Design the top of a servo case. It closes the gear train, holds the upper ends of its axes and mounts the servo. Datum: centre of the joint with the deck, z up, mm.

- Body within 40.5 x 20, seated on a frame at z = 0. The frame's screws, on 49 x 10, pass through 4.5 mm grommets held in this part.
- Deck: four 3.4 seats, 1.7 deep, at (±17.75, ±7.5). 2 mm thread-forming screws rise there to z = 3.8.
- Pin bushes, 4 x 1.5: lower faces at z = 7.4 (x = -1, 110 N) and 7.7 (x = -10).
- Output bearing, x = 10: 10 diameter, z = 7.7 to 10.2, about 100 N; a 6 mm shaft passes out.
- Gears to clear: 17.4 diameter at x = 10 up to z = 4.9; 14.8 at x = -1, z = 5.2 to 7.4; at x = -10, 14.8 up to 0.5, 10.4 up to 4.9 and 4.4 up to 7.7.
- A 1.5 mm pin on the output, at radius 6.4 and z = 4.7 to 7.2, must be stopped 100 degrees each side of +x; 164 N.
- 50,000 a year.

Three axes end here, and their distances set the tooth play. I mould the cover in PA6-GF30 with both bush seats and the bearing seat on the same core, so they lie true to each other whatever the cavity half does.

Walls and roof are about 1.1 mm. Beside the output wheel the wall is hollowed for 0.25 mm of clearance, which leaves 0.9 mm. A spine and a round boss raise the roof only where bushes and bearing need depth; over the low gears at the motor end it falls by 2.9 mm.

The bearing seat is 9.96 mm for a press fit, and its shoulder touches the outer ring only. Two posts, 2.8 mm thick, hang from the roof as stops. The pin is round and their faces are flat, so they meet on a line 2 mm long, and 164 N dents the plastic. If it bears 100 MPa, the contact spreads to 0.8 mm and the dent is 0.12 mm deep, which lets the output about 1 degree past 100. The posts themselves hold: at the root, about 4 x 2.8 mm, 164 N on an arm of 1.5 mm makes 47 MPa.

The tabs are 2.5 mm thick, 54.5 mm over all, with a gusset each and holes slotted to the ends. The mould parts under them. Corner spigots hold the screw pilots and enter the deck.

CAD program (build123d, mm):

```python
"""Gear cover."""

import math
from functools import cache
from build123d import *

LENGTH, WIDTH, CORNER_R = 40.5, 20, 1
BOTTOM_H, SLEEVE_H, DECK_H, COVER_H = 7, 15.5, 5, 8.8
SLEEVE_Z = BOTTOM_H
DECK_Z = SLEEVE_Z + SLEEVE_H
COVER_Z = DECK_Z + DECK_H
DRAFT = 0.6
ROOT_R = 0.4
LEAD_IN, CHAMFER, SMALL_LEAD_IN = 0.3, 0.2, 0.15
SCREW_X = 17.75
SCREW_Y = 7.5
SCREW_D = 2
CORE_PIN_TAPER = 0.05
SPIGOT_D = 3.3
CORNERS = [(sx * SCREW_X, sy * SCREW_Y) for sx in (1, -1) for sy in (1, -1)]
COVER_L, COVER_W, COVER_TAPER, EDGE_R = LENGTH - 0.1, WIDTH - 0.1, 1, 0.4
COVER_WALL, ROOF = 1.1, 1.1
SLOPE_L, SLOPE_DROP = 8.8, 2.9
TAB_SPAN, TAB_W, TAB_T, TAB_R = 54.5, 18.5, 2.5, 0.8
MOUNT_X, MOUNT_Y, MOUNT_D, MOUNT_SLOT = 49, 10, 4.5, 2.6  # standard servo mount, 49 x 10
EJECTOR_X, EJECTOR_D, MARK_H = 23.3, 4, 0.15
GUSSET_L, GUSSET_H, GUSSET_T = 6, 2, 1
BOSS_FOOT_D, BOSS_D, BOSS_H, BOSS_EDGE_R, SHAFT_HOLE_D = 12.6, 12.4, 2.3, 1.1, 6.4
SPINE_FOOT_W, SPINE_H, SPINE_TAPER = 7.4, 1.2, 3
CORING_L, CORING_W, CORING_R = 2.4, 4.6, 0.6
SCREW_BOSS_R, PILOT_D, PILOT_H, COVER_SPIGOT_H = 2.1, 1.7, 4.8, 1.5
POST_IN_R, POST_T = 5.3, 2.8  # stop posts
STAGES = [(0.22, 12, 64), (0.3, 12, 48), (0.3, 12, 48), (0.4, 13, 42)]
FACES = [1.5, 1.5, 2, 4]
SHIFT = 0.3
CENTRES = [m * (pinion + wheel) / 2 for m, pinion, wheel in STAGES]
OUTPUT_X = 10
CENTRE_X = OUTPUT_X - CENTRES[3]
OUTER_X = CENTRE_X - CENTRES[2]
TRAVEL = 100
BUSH_D, BUSH_H, BUSH_PRESS, BUSH_BOSS_D, BUSH_FLOOR = 4, 1.5, 0.04, 6.2, 0.8
BUSH_PROUD = 0.1  # the gears run against the brass, clear of the plastic
END_FLOAT, END_PLAY = 0.2, 0.2  # of all the gears on one pin, and of the output
FACE_GAP = 0.3  # left between faces that pass each other, with both at the worst end of their float
GEAR_GAP = 0.25
PINION_L = {1: FACES[0] + FACES[1] + 2 * (END_FLOAT + FACE_GAP), 2: 4.8, 3: 6.4}
MOTOR_PAD_H = 0.5
MOTOR_Z = DECK_Z - MOTOR_PAD_H
DECK_BUSH_Z = MOTOR_Z + BUSH_FLOOR
THRUST_Z = DECK_BUSH_Z + BUSH_H
COVER_BUSH_Z = THRUST_Z + PINION_L[1] + PINION_L[3] + END_FLOAT
OUTER_BUSH_Z = COVER_BUSH_Z + FACE_GAP  # wheel 3's teeth pass under this bush
OUTPUT_Z = COVER_BUSH_Z - END_FLOAT - FACES[2] - FACE_GAP - END_PLAY - FACES[3]
BEARING_D = 10
BEARING_W = 2.5
COVER_SEAT_D = BEARING_D - 0.04
RING_RELIEF_D = 8.8
RING_RELIEF_H = 0.2
UPPER_BEARING_Z = COVER_BUSH_Z + FACE_GAP
STOP_PIN_D = 1.5
SCREW_PLAY = 0.1
UP = (Align.CENTER, Align.CENTER, Align.MIN)
DOWN = (Align.CENTER, Align.CENTER, Align.MAX)


def tip_radius(stage, wheel):
    module, pinion_teeth, wheel_teeth = STAGES[stage]
    return module * (wheel_teeth / 2 + 1 - SHIFT if wheel else pinion_teeth / 2 + 1 + SHIFT)


def room_outline(length, width, post_r, corner_r=0.5):
    """The inside of a case part, with a screw post filling each corner."""
    with BuildSketch() as room:
        Rectangle(length, width)
        with Locations(*[(x + math.copysign(post_r, x), y + math.copysign(post_r, y)) for x, y in CORNERS]):
            RectangleRounded(4 * post_r, 4 * post_r, post_r, mode=Mode.SUBTRACT)
        fillet([v for v in room.vertices() if abs(v.X) > length / 2 - 0.01 or abs(v.Y) > width / 2 - 0.01], corner_r)
    return room.sketch


def turned(*profile):
    """A round body about Z from the (radius, height) corners of its half section."""
    with BuildPart() as body:
        with BuildSketch(Plane.XZ):
            Polygon(*profile, align=None)
        revolve(axis=Axis.Z)
    return body.part


def drafted(diameter, height, lead_in=0.0):
    """A moulded round that stands on z = 0 and narrows upward, with a chamfer at its top."""
    top = diameter / 2 - height * math.tan(math.radians(DRAFT))
    end = [(top, height - lead_in), (top - lead_in, height)] if lead_in else [(top, height)]
    return turned((0, 0), (diameter / 2, 0), *end, (0, height))


def tapered(outline, start, end, angle=DRAFT):
    """A moulded wall or room: the outline at the height start, narrowing toward the height end."""
    with BuildPart() as body:
        with BuildSketch(Plane.XY.offset(start)):
            add(outline)
        extrude(amount=end - start)
        draft(body.faces().filter_by(Plane.XY, reverse=True), Plane((0, 0, start), z_dir=(0, 0, end - start)), angle)
    return body.part


def plan(length, width, corner_r):
    with BuildSketch() as outline:
        RectangleRounded(length, width, corner_r)
    return outline.sketch


def seat(diameter, depth, lead_in=LEAD_IN):
    """A round seat that runs up from z = 0, with a chamfer at its mouth."""
    return turned((0, 0), (diameter / 2 + lead_in, 0), (diameter / 2, lead_in), (diameter / 2, depth), (0, depth))


def roof_slope(below=0.0):
    """The plane of the roof where it falls toward the motor end."""
    return Plane((SLOPE_L - COVER_L / 2, 0, COVER_H), z_dir=(-SLOPE_DROP, 0, SLOPE_L)).offset(-below)


@cache
def gear_cover_skin():
    """The outside of the gear cover, as the mould's cavity forms it."""
    with BuildPart() as plateau:  # bearing boss, and a spine over the pins' bushes
        with BuildSketch(Plane.XY.offset(COVER_H - SLOPE_DROP)):
            SlotCenterPoint(((OUTER_X + OUTPUT_X) / 2, 0), (OUTPUT_X, 0), SPINE_FOOT_W)
        extrude(amount=SLOPE_DROP + SPINE_H, taper=SPINE_TAPER)
        fillet(plateau.faces().sort_by(Axis.Z)[-1].edges(), EDGE_R)
        with Locations((OUTPUT_X, 0, COVER_H)):
            Cone(BOSS_FOOT_D / 2, BOSS_D / 2, BOSS_H, align=UP)
        fillet(plateau.faces().sort_by(Axis.Z)[-1].edges(), BOSS_EDGE_R)
    with BuildPart() as tabs:
        add(tapered(plan(TAB_SPAN, TAB_W, TAB_R), 0, TAB_T, COVER_TAPER))
        with GridLocations(MOUNT_X, MOUNT_Y, 2, 2):
            Cone(MOUNT_D / 2, MOUNT_D / 2 + CORE_PIN_TAPER, TAB_T, align=UP, mode=Mode.SUBTRACT)
        with GridLocations(TAB_SPAN, MOUNT_Y, 2, 2):
            Box(TAB_SPAN - MOUNT_X, MOUNT_SLOT, TAB_T, align=UP, mode=Mode.SUBTRACT)
        # a gusset on each tab
        with BuildSketch(Plane.XZ):
            foot, top = COVER_L / 2 + GUSSET_L, COVER_L / 2 - EDGE_R
            Polygon((-foot, TAB_T), (foot, TAB_T), (top, TAB_T + GUSSET_H), (-top, TAB_T + GUSSET_H), align=None)
        extrude(amount=GUSSET_T / 2, both=True)
    with BuildPart() as skin:
        add(tapered(plan(COVER_L, COVER_W, CORNER_R), 0, COVER_H, COVER_TAPER))
        split(bisect_by=roof_slope(), keep=Keep.BOTTOM)
        fillet([e for e in skin.edges() if e.bounding_box().min.Z > COVER_H / 2], EDGE_R)
        add([plateau.part, tabs.part])
    return skin.part


ceiling = COVER_H - ROOF
centre_seat, outer_seat = (CENTRE_X, 0, COVER_BUSH_Z + BUSH_PROUD - COVER_Z), (OUTER_X, 0, OUTER_BUSH_Z + BUSH_PROUD - COVER_Z)
post_z, sweep = OUTPUT_Z + FACES[3] + END_PLAY + FACE_GAP - COVER_Z, tip_radius(3, True) + GEAR_GAP
with BuildPart() as room:
    add(tapered(room_outline(COVER_L - 2 * COVER_WALL, COVER_W - 2 * COVER_WALL, SCREW_BOSS_R), 0, ceiling))
    split(bisect_by=roof_slope(COVER_WALL), keep=Keep.BOTTOM)
    fillet([e for e in room.edges() if e.bounding_box().min.Z > COVER_H / 3], ROOT_R)
    # the centre pin's bush stands on a boss, the outer pin's in a recess
    with Locations(centre_seat):
        Cylinder(BUSH_BOSS_D / 2, ROOF, align=UP, mode=Mode.SUBTRACT)
    with Locations(outer_seat):
        Cylinder(tip_radius(2, False) + GEAR_GAP, ROOF, align=DOWN)
    # walls and screw bosses are hollowed where the output wheel passes
    with Locations((OUTPUT_X, 0, 0)):
        Cone(sweep + CORE_PIN_TAPER, sweep, post_z, align=UP)
    # the spine is cored out between the bushes
    with BuildSketch(Plane.XY.offset(ceiling)):
        with Locations(((CENTRE_X + OUTER_X) / 2, 0)):
            RectangleRounded(CORING_L, CORING_W, CORING_R)
    extrude(amount=SPINE_H, taper=SPINE_TAPER)
    # two posts stop the pin of the output gear
    for side in (1, -1):
        with Locations(Location((OUTPUT_X, 0, post_z), side * TRAVEL)):
            with Locations((POST_IN_R, side * (STOP_PIN_D + POST_T) / 2, 0)):
                Box(WIDTH / 2, POST_T, COVER_H, align=(Align.MIN, Align.CENTER, Align.MIN), mode=Mode.SUBTRACT)
with BuildPart() as cover:
    add(gear_cover_skin())
    add(room.part, mode=Mode.SUBTRACT)
    with Locations(centre_seat, outer_seat):
        add(seat(BUSH_D - BUSH_PRESS, BUSH_H - BUSH_PROUD, SMALL_LEAD_IN), mode=Mode.SUBTRACT)
    # upper bearing: its shoulder touches the outer ring only
    shoulder = UPPER_BEARING_Z + BEARING_W - COVER_Z
    with Locations((OUTPUT_X, 0, ceiling)):
        add(seat(COVER_SEAT_D, shoulder - ceiling), mode=Mode.SUBTRACT)
        Cylinder(RING_RELIEF_D / 2, shoulder - ceiling + RING_RELIEF_H / 2, align=UP, mode=Mode.SUBTRACT)
        Cylinder(SHAFT_HOLE_D / 2, ROOF + BOSS_H, align=UP, mode=Mode.SUBTRACT)
    with Locations(*CORNERS):
        add(drafted(SPIGOT_D, COVER_SPIGOT_H, CHAMFER), rotation=(180, 0, 0))
    with Locations(*[(x, y, -COVER_SPIGOT_H) for x, y in CORNERS]):
        Cone((PILOT_D + CORE_PIN_TAPER) / 2, (PILOT_D - CORE_PIN_TAPER) / 2, COVER_SPIGOT_H + PILOT_H, align=UP, mode=Mode.SUBTRACT)
        Cone(SCREW_D / 2 + SCREW_PLAY, PILOT_D / 2, LEAD_IN, align=UP, mode=Mode.SUBTRACT)
    with Locations((EJECTOR_X, 0, 0), (-EJECTOR_X, 0, 0)):
        Cylinder(EJECTOR_D / 2, MARK_H, align=UP, mode=Mode.SUBTRACT)

result = cover.part
```
